The two largest joints of a robot arm each have a hollow motor shaft. It drives a strain wave gear at one end and carries brake and encoder at the other. Positions in mm from the gear end:

- 0 to 34: wave generator, bore 22.97, pressed on until it meets a loose spacer at 34 to 40 (bore 25.2).
- 40 to 47 and 104 to 111: ball bearings of 25 bore, inner rings 28.8 outside. The first takes up to 250 N of thrust either way.
- 52 to 100: magnet rotor, bore 28.04, bonded on.
- 115 to 130: brake hub, bore 22.97, pressed on to a stop at 115.
- 134.5 to 140.5: encoder hub, bore 23.02, held by a set screw.
- A cable tube of 15 outside, turning at another speed, passes through.
- Torque 10 N m peak, 2,000 rpm.
- 200 a year.

Torque hardly loads this shaft: 10 N m in its thinnest section, 23 outside and 18 inside, gives 7 MPa. The press fits decide the steel. An interference of 0.03 on 23 mm can put 0.03 / 23 × 210,000 = 274 MPa into the 2.5 mm wall. Mild steel could yield and lose its grip, so I use 42CrMo4, turned from tube.

The 18 mm bore leaves 1.5 mm all round the cable tube. Outside, the shaft steps from 23 to 25 to 28 mm and down again, so every part slides on from its own end. The 28 mm middle is a shoulder for both bearings, yet stays below their inner rings' 28.8.

The front journal begins at 35, 1 mm behind the wave generator's end, so the generator seats on the spacer and clamps the bearing. The rear journal ends at 115 as the brake hub's stop. All seats are ground in one holding to run true.

CAD program (OpenSCAD, mm):

```openscad
// Rotor shaft 32, its gear end at z = 12. The brake's hub is pressed up to the rear journal's end;
// the front journal ends short, so that the wave generator is pressed up to the spacer.

$fn = 96;

SEAT_TIGHT = 0.01;
LEAD = 0.5;  // lead-in chamfer

bearing = [25, 28.8, 37, 7];  // 6805: bore, inner ring, outside, width

gear_z = 50;  // gear's rear face
stack = 48;  // motor's length
seat = 23;  // rotor shaft: under the wave generator, the brake's hub and the encoder's; its bore
shaft_bore = 18;
brake_l = 20;

HUB_T = 8;
CUP_FLANGE = 4;
WAVE_ROOM = 1.5;
SHAFT_END = 6.5;

journal = bearing[0];
shaft = round(bearing[1] - 0.6);
shield_z = gear_z + bearing[3] + 2;  // rear face of the front bearing shield
shoulder_z = shield_z + CUP_FLANGE;  // the housing's ledge
floor_z = shoulder_z + 1 + stack + 4;  // inside of the motor cup's end wall
brake_z = floor_z + bearing[3] + 2 * WAVE_ROOM;

z0 = HUB_T + 4;
z1 = brake_z + brake_l + SHAFT_END;
d = journal + SEAT_TIGHT;
front = gear_z - 3;
rear = brake_z + 1;

// Revolves a profile of (diameter, z) about z.
module turned(profile) {
    rotate_extrude()
        polygon([for (p = profile) [p[0] / 2, p[1]]]);
}

turned([
    [shaft_bore, z0], [seat - 2 * LEAD, z0], [seat, z0 + LEAD], [seat, front],
    [d, front], [d, shield_z],
    [shaft, shield_z], [shaft, floor_z],
    [d, floor_z], [d, rear],
    [seat, rear], [seat, z1 - LEAD], [seat - 2 * LEAD, z1], [shaft_bore, z1]
]);
```
